Four finger units of a robotic hand need a common, stiff mount in the palm. Positions are (x, z) in mm from the wrist axis and the arm's mounting face.

- Knuckle axes: (-31, 107), (-11, 112), (9.5, 111.5), (31, 105.5), with units leaning outward by 2°, 1°, 1° and 3°.
- Each unit is 14.5 mm wide, with a rebate 3 mm deep that starts 11.5 mm below its axis. Two M2 countersunk screws enter it from the palm side, ±4.5 mm across and 14.3 mm below the axis.
- Support: a block against the plate's palm side, x -11 to 14, up to z 60, with a ledge at z 50.5. M3 screws at x -7, 1.5, 10, z 56.
- M2 standoffs with 3 mm studs at (-20, 66), (19, 66), (-20, 83), (19, 83).
- M1.6 cover screws at (-21.5, 89.7), (20.5, 88), (35, 55).
- Load: 10 N toward the back on each finger, at up to z 195.
- Quantity: 500 a year.

The rebates are 3 mm deep, so a flat 3 mm plate lies flush with the finger units and also takes the full 3 mm of each standoff's stud.

The load pulls the plate away from its support, so bending is worst at the M3 screws, at z 56: 40 N x 139 mm = 5.6 N m. Even if only the 25 mm over the support works, less three 3.4 mm holes, the stress is 5.6 N m / 22 mm³ = 250 MPa. That is about half the yield of 7075-T6.

The outline is milled, with a 14.5 mm wide tab for each finger, turned to that finger's own lean. Its inner corners, between the tabs and at (-12, 59), have a radius of 1.5 mm, for a 3 mm cutter, since no milling cutter can leave them sharp; the gaps between the tabs, over 5 mm wide, have room for it. The plate's sides run into those of the two outer tabs without a step, as one of 0.5 mm would have no room for that radius. The countersinks for the M2 screws keep their heads out of the way of the covers. Cover screws and standoffs thread straight into the plate, which saves nuts. Two 11 x 22 mm windows between the standoffs take out about 4 g.

CAD program (build123d, mm):

```python
"""Palm plate. Has a tab for the rebate of each knuckle housing."""

import math
from build123d import *

WIDTH = 14.5
HOUSING_FRONT = -5
MOUNT_Y = -2
MOUNT_TOP = -11.5
MOUNT_HOLES = [(-4.5, -14.3), (4.5, -14.3)]
KNUCKLE_Y = -4
FINGERS = {  # knuckle x, z and lean in degrees; the two segment sizes after them are not used here
    "index": (-31, 107, -2, "short", "long"),
    "middle": (-11, 112, -1, "long", "long"),
    "ring": (9.5, 111.5, 1, "long", "medium"),
    "little": (31, 105.5, 3, "short", "short"),
}
PALM_SCREWS = [(-21.5, -10.2, 89.7), (20.5, -10.2, 88), (35, -9, 55), (4.5, -16, 23)]  # x, y, z where the cover bears at each screw; the fourth screw goes into another part
PLATE_T, PLATE_FRONT, PLATE_BOTTOM = MOUNT_Y - HOUSING_FRONT, KNUCKLE_Y + HOUSING_FRONT, 50.5
PLATE_BACK = PLATE_FRONT + PLATE_T
PLATE_SCREWS = [(-7, 56), (1.5, 56), (10, 56)]
PLATE_OUTLINE = [(-12, PLATE_BOTTOM), (38, PLATE_BOTTOM), (37, 90), (20, 92), (4, 96), (-6, 96), (-21, 93.5), (-37.5, 91), (-37.5, 70), (-12, 59)]  # its sides run into the outer tabs without a step
# Near each inner corner, between the tabs and at the lower left, and the radius for a 3 mm cutter; the other inward bends, under 8 degrees, need none
INNER_CORNERS, INNER_R = [(-23.3, 93.2), (-17.9, 94), (-3.5, 96), (2, 96), (16.4, 92.9), (23, 91.6), (-12, 59)], 1.5
PLATE_WINDOWS, PLATE_WINDOW = [(-9.5, 77), (9, 77)], (11, 22)
STANDOFFS = [(-20, 66), (19, 66), (-20, 83), (19, 83)]
CLEARANCE = {1.6: 1.8, 2: 2.2, 3: 3.4}
COUNTERSINK_D = 4.6


def front(y):
    """The plane at y as seen from the palm side: sketch x and z on it; it extrudes toward -y."""
    return Plane.XZ.offset(-y)


def rod(d, start, way, length, draft=0):
    """A cylinder, or with draft a cone that widens along its way."""
    plane = Plane(start, z_dir=way)
    return Solid.make_cone(d / 2, d / 2 + length * math.tan(math.radians(draft)), length, plane) if draft else Solid.make_cylinder(d / 2, length, plane)


def countersunk(start, way, depth):
    """A hole for an ISO 10642 M2 screw."""
    return rod(CLEARANCE[2], start, way, depth).fuse(rod(COUNTERSINK_D, start, way, 1.5, -45))


def knuckle_at(finger):
    x, z, fan, *_ = FINGERS[finger]
    return Pos(x, KNUCKLE_Y, z) * Rot(0, fan, 0)


def knuckle_holes():
    return [(knuckle_at(f) * Pos(x, HOUSING_FRONT, z)).position for f in FINGERS for x, z in MOUNT_HOLES]


with BuildPart() as part:
    with BuildSketch(front(PLATE_BACK)) as plate:
        Polygon(*PLATE_OUTLINE, align=None)
        for x, z, fan, *_ in FINGERS.values():
            with Locations(Pos(x, z) * Rot(0, 0, -fan) * Pos(0, MOUNT_TOP)):
                Rectangle(WIDTH, 12, align=(Align.CENTER, Align.MAX))
        fillet([plate.vertices().sort_by_distance(corner)[0] for corner in INNER_CORNERS], INNER_R)
        with Locations(PLATE_WINDOWS):
            RectangleRounded(*PLATE_WINDOW, 4, mode=Mode.SUBTRACT)
        for holes, d in ((PLATE_SCREWS, CLEARANCE[3]), (STANDOFFS, 2), ([(x, z) for x, _, z in PALM_SCREWS[:3]], 1.6)):
            with Locations(holes):
                Circle(d / 2, mode=Mode.SUBTRACT)
    extrude(amount=PLATE_T)
    add([countersunk(at, (0, 1, 0), PLATE_T) for at in knuckle_holes()], mode=Mode.SUBTRACT)

result = part.part
```
